This cap joins the housing of a hollow stepper motor to the steel retainer above it, in a prosthetic ankle. Heights are from the stator's top face, upward. The retainer is a 32.97 mm cylinder up to 12 mm, with a 36 mm lip between 0.2 and 1.5 mm. The motor's cover is a tube of 42 mm bore and 45.4 mm outside diameter, which holds the stator and ends at 6.5 mm. It has three radial holes of 3.1 mm, 3.8 mm up: one at the rear and the others 120 degrees to either side. The stator has a key on its front edge, 2.9 mm wide and 1 mm high. The cap must centre the cover, stop the stator from turning under 0.16 N m, and hold the cover against a 130 N spring. The walls on either side are 46.8 mm apart. It must come apart for service. Yearly need: 1,000.

The air gap in the motor depends on how well the cover is centred, so the 33 mm seat and the spigot are turned in one chucking. The spigot is 41.92 mm across and enters the same 42 mm bore that holds the stator. The cap's foot is opened to 36.6 mm to clear the retainer's lip.

Three radial M3 holes, 3.8 mm up, take set screws 6 mm long. They tighten on the retainer, and their outer ends stand 1.5 mm out of the spigot into the cover. One set of screws therefore fixes both joints. The 4.5 mm wall gives them enough thread.

A notch 3 mm wide and 1.2 mm high at the front takes the stator's key. The rim is 45.4 mm across, flush with the cover, and has 18 milled gaps. Aluminium 6061, anodised, keeps it light.

The model, in CadQuery:

```python
"""Motor cap. Its spigot centres the cover by the bore that holds the stator, and its notch keys the stator.
z runs up the motor's axis, with the stator's top face at z = -30; the front is toward -y."""

import cadquery as cq

LEAD_IN = 0.5
RETAINER_D = 33
RETAINER_LIP_D = 36
RETAINER_LIP_Z = -28.5
STATOR, STATOR_Z, STATOR_KEY = (22, 42, 25), -30, (3, 1.2)
DRUM_D = 45.4
DRUM_TOP = -20
DRUM_SEAM = -23.5
DRUM_R = 3.2
DRUM_SCREW = 3
DRUM_SCREW_Z = -26.2
DRUM_SCREWS = 3
DRUM_PLAY = 0.08
RIBS, RIB_GAP, RIB_DEPTH, RIB_FROM = 18, 3.2, 2.2, 19.4


def ribbed(profile, top, z):
    """A turned end of the motor's drum: its rim rounded, with gaps milled between the ribs down to z."""
    gaps = (
        cq.Workplane("XY", origin=(0, 0, z))
        .polarArray(RIB_FROM + 4, 0, 360, RIBS)
        .slot2D(8 + RIB_GAP, RIB_GAP)
        .extrude(2 * (top - z))
    )
    return (
        cq.Workplane("XZ")
        .polyline(profile)
        .close()
        .revolve(360, (0, 0, 0), (0, 1, 0))
        .faces(">Z")
        .edges(cq.selectors.RadiusNthSelector(-1))
        .fillet(DRUM_R)
        .cut(gaps)
    )


def motor_cap_profile():
    r, spigot, bore, lip = DRUM_D / 2, (STATOR[1] - DRUM_PLAY) / 2, RETAINER_D / 2, RETAINER_LIP_D / 2 + 0.3
    return [(bore, DRUM_TOP), (r, DRUM_TOP), (r, DRUM_SEAM), (spigot, DRUM_SEAM), (spigot, STATOR_Z + LEAD_IN), (spigot - LEAD_IN, STATOR_Z),
            (lip, STATOR_Z), (lip, RETAINER_LIP_Z), (bore + 0.3, RETAINER_LIP_Z), (bore, RETAINER_LIP_Z + 0.3)]


cap = ribbed(motor_cap_profile(), DRUM_TOP, DRUM_TOP - RIB_DEPTH)

screw = cq.Workplane("XZ", origin=(0, 0, DRUM_SCREW_Z)).circle(DRUM_SCREW / 2).extrude(-DRUM_D / 2)
for k in range(DRUM_SCREWS):
    cap = cap.cut(screw.rotate((0, 0, 0), (0, 0, 1), k * 360 / DRUM_SCREWS))

key = cq.Workplane("XY", origin=(0, -STATOR[1] / 2, STATOR_Z)).box(
    STATOR_KEY[0], 8, STATOR_KEY[1], centered=(True, True, False)
)
result = cap.cut(key)
```
